Design the upper shell half of a pluggable data connector, 100,000 a year. Take x toward the tip from the cage's front face, y from the middle, z up from the belly. The lower half meets it at z 3 and must be held at both ends. In the cage the plug is 18.35 wide and 8.5 high, with its tip at x 52.4. The cage's stop meets a face at x 48.2, above z 7; its flaps catch shoulders at x 18.6 on both sides, with 125 N. The cage's key needs a groove along the edge at -y, 2.2 wide and down to z 7, from x 31.7 to the tip. A 1 mm card, 16.4 wide, lies on z 2.25 from x 24 to 50.7, with side notches 1.1 deep at x 41 to 43.6. A 0.4 mm steel slide runs 2.5 rearward along both sides and must then stop against 30 N; its lugs start at x -2.6, pushed by springs 1.5 across and 9 long behind them. A brass ring round the cable, 8.6 across, lies at z 4.4, from x -15.35 to -11.35, and must make electrical contact. Ahead of it a ferrule's flange, 10 across and 0.4 thick with its rear face at x -10.4, passes the cable's pull to the shells. Behind it the boot's flange, 13.6 wide, 10 high and 1.8 thick, starts at x -17.15, on a neck 9.9 across.

With stop faces, spring troughs and hooks in one piece at this volume, I choose zinc die casting, nickel plated for contact. Outer walls have 0.6 degrees of draft, cored rooms 2 degrees.

At the nose there is no width for screws beside the card. Two hooks, 1 mm wide, go down through the card's notches and catch the lower half. Their toes point to the tip, so one slide from the nose can form them. A thin rib behind each hook locates the card by its notch. Two 1.6 mm rivets close the rear, their heads sunk in pockets 0.6 deep.

The springs lie in troughs open to the slide's grooves. Blocks at x -6.6 to -5.1 meet the roots of the lugs after 2.5 mm, close to the plane of the slide's arms, so the 30 N hardly twists them.

The ring's seat is oval, 0.08 lower and 0.25 wider than the ring. It pinches the ring for contact and leaves it room to spread, so the seam can shut.

The model, in CadQuery:

```python
"""QSFP lid."""

import cadquery as cq

DRAFT, CORE_DRAFT, EDGE_R, POCKET_R = 0.6, 2, 0.45, 0.4
FIT, RUN = 0.05, 0.15  # play a side, of seats and of slides
CARD_Z = 2.25
CARD_T = 1
CARD_TOP = CARD_Z + CARD_T
CARD_ROOF = CARD_TOP + FIT
STROKE, SPRING_D = 2.5, 1.5  # the slide's travel, and the springs' outside diameter
Q_SPRING_L = 9
BRASS_T = 0.4
SEAT_SQUEEZE = 0.08
SEAT_RELIEF = 0.25
Q_W, Q_H, Q_L, Q_STOP, Q_CARD_W = 18.35, 8.5, 52.4, 48.2, 16.4
Q_SHOULDER = Q_STOP - 29.6
Q_STOP_W, Q_STOP_Z, KEY_L, KEY_W = 16.15, 7, 16.5, 2.2
ARM_HIGH, TIP_HIGH, TIP_L = 6.95, 5.4, 2.2
SIGHT_D, SIGHTS = 1.4, [(49.2, -6), (49.2, 6)]  # holes over the fingers
Q_REAR = -18.5
Q_TOP = 11.3
Q_SEAM = 3
Q_MOUTH = 44.5
Q_MOUTH_ROOF = 5.8
Q_LEAD, Q_BLOCK_BREAK = 0.4, 0.6  # chamfers of the nose and of the rear block
Q_ROOM_W, Q_ROOF, Q_WALL_X, Q_THROAT_W, Q_THROAT_END, Q_CARD_REAR, Q_AXIS = 14, 6.3, 43, 11.6, 0.4, 24, 4.4
Q_SOLDER_ROOM_W, Q_SOLDER_ROOM_L = 14.8, 9  # keeps the zinc off the outer wire pads
HOOK_Y, HOOK_W, HOOK_X, HOOK_L, HOOK_NOSE, HOOK_LOW, HOOK_HIGH = 7.8, 1, 41.3, 1.2, 0.8, 0.7, 1.5
HOOK_FRONT = HOOK_X + HOOK_L
NOTCH_X = HOOK_X - 0.3
RIVET_HOLE = 1.7
RIVET_HEAD = 2.6
RIVET_HEAD_H = 0.6
RIVETS = [(-13.6, -6), (-13.6, 6)]
SLIDER_T = 0.4
SLIDER_R = 0.4
YOKE_X = -16.2
Q_RECESS, ARM_GROOVE = SLIDER_T + 2 * FIT, SLIDER_T + FIT + RUN
ARM_TOP = ARM_HIGH - 2 * FIT
DIP_START = 12.5
DIP = 1.05
SHOULDER_BREAK = 0.2  # lets a lifted flap ride over the shoulder
LUG_X = -2.6
LUG_L = 2
LUG_Y = 6.7
LUG_RELIEF = 0.5
LUG_STOP_L = 1.5
Q_SPRING_Y = 7.65
LUG_STOP_REAR, Q_SPRING_SEAT = LUG_X - STROKE - LUG_STOP_L, LUG_X - Q_SPRING_L
LUG_Z, LUG_KNEE = ARM_TOP - SLIDER_T / 2, ARM_TOP - SLIDER_T - SLIDER_R - LUG_RELIEF / 2
Q_NECK_D = 10
Q_FLANGE_X = -17.15
Q_FLANGE_T = 1.8
Q_FLANGE_W = 13.6
FERRULE_BORE = 6.4
FERRULE_X = -10.4
FERRULE_FLANGE = 10
FOIL_T = 0.3
FERRULE_D, CRIMP_RING_X = FERRULE_BORE + 2 * BRASS_T, Q_FLANGE_X + Q_FLANGE_T
BUNDLE_D = FERRULE_D + 2 * FOIL_T
CRIMP_RING_D = BUNDLE_D + 2 * BRASS_T


def block(x0, x1, width, z0, z1, draft=0, y=0, corner=0, edge=0):
    """A block that rises from z0 to z1 and narrows by its draft; corner rounds it in plan, edge along its far face (all round, with a corner)."""
    plan = cq.Sketch().rect(x1 - x0, width)
    if corner:
        plan = plan.vertices().fillet(corner).reset()
    part = cq.Workplane("XY", origin=((x0 + x1) / 2, y, z0)).placeSketch(plan).extrude(z1 - z0, taper=draft)
    if edge:
        part = part.faces(">Z").edges(None if corner else "|X").fillet(edge)
    return part


def pocket(x0, x1, width, z0, z1):
    """A cored room of a die casting."""
    return block(x0, x1, width, z0, z1, CORE_DRAFT, corner=POCKET_R + 0.4, edge=POCKET_R)


def profile(points, width, y=0):
    """An outline in x and z, extruded across the plug."""
    return cq.Workplane("XZ", origin=(0, y, 0)).polyline(points).close().extrude(width / 2, both=True)


def plate(points, z0, z1):
    """An outline in x and y, extruded from z0 to z1."""
    return cq.Workplane("XY", origin=(0, 0, z0)).polyline(points).close().extrude(z1 - z0)


def rod(x0, x1, d, z=0):
    return cq.Workplane("YZ", origin=(x0, 0, z)).circle(d / 2).extrude(x1 - x0)


def seat(x0, x1, d, z, seam):
    """A round seat in a pair of shells, opened out straight to their seam."""
    return block(x0, x1, d, seam, z).union(rod(x0, x1, d, z))


def clamp_seat(x0, x1, d, z, seam):
    """An oval seat: it flattens a brass ring of diameter d, and leaves it room to spread, so that the seam shuts."""
    return (
        cq.Workplane("YZ", origin=(x0, 0, z))
        .ellipse((d + SEAT_RELIEF) / 2, (d - SEAT_SQUEEZE) / 2)
        .extrude(x1 - x0)
        .union(block(x0, x1, d + SEAT_RELIEF, seam, z))
    )


def qsfp_outside():
    """The solid outside of the lid, chamfered where it leads into the cage."""
    return (
        block(-1, Q_L, Q_W, Q_SEAM, Q_H, DRAFT, edge=EDGE_R)
        .faces(">X").edges("not <Z").chamfer(Q_LEAD)
        .union(block(YOKE_X + 2 * FIT, 0, Q_W, Q_SEAM, Q_TOP, DRAFT, edge=EDGE_R))
        .cut(profile([(-Q_BLOCK_BREAK, Q_TOP), (0, Q_TOP), (0, Q_TOP - Q_BLOCK_BREAK)], Q_W + 1))
        .union(block(Q_REAR, YOKE_X + 1, Q_W - 2 * ARM_GROOVE, Q_SEAM, Q_TOP - Q_RECESS - RUN, DRAFT, edge=EDGE_R))
    )


def qsfp_rooms():
    """What the lid leaves free: card room and rebate, the throat, the seats of boot, crimp ring and ferrule, and the grooves of the slider's arms."""
    flat = Q_AXIS + Q_NECK_D / 2 + 2 * FIT
    rooms = [
        pocket(Q_THROAT_END, Q_WALL_X, Q_ROOM_W, Q_SEAM, Q_ROOF),
        pocket(Q_CARD_REAR, Q_CARD_REAR + Q_SOLDER_ROOM_L, Q_SOLDER_ROOM_W, Q_SEAM, Q_ROOF),
        pocket(FERRULE_X + 1.8, -1.2, Q_THROAT_W, Q_SEAM, flat),
        pocket(FERRULE_X + 4, Q_THROAT_END + 2, Q_THROAT_W - 0.4, Q_SEAM, Q_ROOF - 0.1),
        block(Q_FLANGE_X - RUN, CRIMP_RING_X + RUN, Q_FLANGE_W + 4 * RUN, Q_SEAM, flat, 1, corner=POCKET_R),
        seat(Q_REAR - 1, Q_FLANGE_X + 1, Q_NECK_D, Q_AXIS, Q_SEAM),
        clamp_seat(CRIMP_RING_X, FERRULE_X + 3, CRIMP_RING_D, Q_AXIS, Q_SEAM),
        seat(FERRULE_X - FIT, FERRULE_X + BRASS_T + 2 * RUN, FERRULE_FLANGE + 2 * RUN, Q_AXIS, Q_SEAM),
        block(Q_CARD_REAR - FIT, Q_L + 1, Q_CARD_W + 2 * FIT, Q_SEAM, CARD_ROOF),
        block(Q_WALL_X - 1, Q_L + 1, Q_ROOM_W, Q_SEAM, CARD_TOP + 0.35),
    ]
    ramp = [
        (Q_SHOULDER - 2 * SHOULDER_BREAK, Q_W / 2 - 2 * SHOULDER_BREAK),
        (Q_SHOULDER + 2 * SHOULDER_BREAK, Q_W / 2),
        (Q_SHOULDER - 2 * SHOULDER_BREAK, Q_W / 2),
    ]
    for side in (-1, 1):
        rooms += [
            block(YOKE_X + 2 * FIT, Q_SHOULDER, 2 * ARM_GROOVE + 0.1, Q_SEAM, ARM_HIGH, DRAFT, side * Q_W / 2),
            block(DIP_START - STROKE - 0.5, Q_SHOULDER, 2 * (Q_RECESS + DIP), Q_SEAM, ARM_HIGH, DRAFT, side * Q_W / 2),
            plate([(x, side * y) for x, y in ramp], Q_SEAM, ARM_HIGH),
        ]
    return rooms


outside = qsfp_outside()
lid = outside
for room in qsfp_rooms():
    lid = lid.cut(room)

# Nose: open for the connector below, the cage's stop and key above
mouth = [(Q_MOUTH, Q_SEAM), (Q_MOUTH, Q_MOUTH_ROOF), (Q_L - 0.6, Q_MOUTH_ROOF), (Q_L, Q_MOUTH_ROOF + 0.5), (Q_L, Q_SEAM)]
lid = (
    lid.cut(profile(mouth, Q_W + 1))
    .cut(block(Q_STOP, Q_L + 1, Q_STOP_W, Q_STOP_Z, Q_H))
    .cut(block(Q_STOP - KEY_L, Q_L + 1, 2 * KEY_W, Q_STOP_Z, Q_H, y=-Q_W / 2))
    .cut(profile([(Q_STOP - 2 * RUN, Q_H), (Q_STOP, Q_H - 2 * RUN), (Q_STOP, Q_H)], Q_STOP_W))
    .cut(cq.Workplane("XY").pushPoints(SIGHTS).circle(SIGHT_D / 2).extrude(Q_TOP))
)

toe, trough = HOOK_FRONT + HOOK_NOSE, (Q_SPRING_SEAT - FIT, LUG_X + LUG_L + FIT)
hook = [
    (HOOK_X, CARD_ROOF),
    (HOOK_X, HOOK_LOW),
    (toe, HOOK_LOW),
    (toe, HOOK_HIGH - RUN),
    (toe - 2 * RUN, HOOK_HIGH),
    (HOOK_FRONT, HOOK_HIGH),
    (HOOK_FRONT, CARD_ROOF),
]
for side in (-1, 1):
    lid = lid.cut(block(Q_SHOULDER - 1, Q_SHOULDER + TIP_L, 2 * (Q_RECESS + DIP), Q_SEAM, TIP_HIGH, y=side * Q_W / 2))
    # Spring trough, open to the arm's groove. The stop beside it meets the root of the lug, so the pull stays in the plane of the arm
    lid = lid.cut(block(*trough, SPRING_D + 2 * RUN, Q_SEAM, LUG_Z + SPRING_D / 2 + 2 * FIT, DRAFT, side * Q_SPRING_Y))
    lid = lid.cut(block(*trough, 2 * (Q_W / 2 - LUG_Y + RUN), Q_SEAM, ARM_HIGH, DRAFT, side * Q_W / 2))
    stop = block(LUG_STOP_REAR, LUG_X - STROKE, 2 * (ARM_GROOVE + 2 * FIT), LUG_KNEE + RUN, LUG_Z + SPRING_D, y=side * Q_W / 2)
    lid = lid.union(outside.intersect(stop))
    # Hook, and the rib behind it that locates the card by its notch
    lid = lid.union(profile(hook, HOOK_W, side * HOOK_Y))
    lid = lid.union(block(NOTCH_X + FIT, HOOK_X, HOOK_W - 2 * RUN, CARD_Z, CARD_ROOF, y=side * (HOOK_Y + RUN)))

rivet_heads = (
    cq.Workplane("XY", origin=(0, 0, Q_TOP - RIVET_HEAD_H))
    .pushPoints(RIVETS)
    .circle(RIVET_HEAD / 2 + 2 * FIT)
    .extrude(RIVET_HEAD_H)
)
rivet_holes = (
    cq.Workplane("XY", origin=(0, 0, Q_SEAM))
    .pushPoints(RIVETS)
    .circle(RIVET_HOLE / 2 + 2 * FIT)
    .extrude(Q_TOP - Q_SEAM, taper=DRAFT)
)

result = lid.cut(rivet_heads).cut(rivet_holes)
```
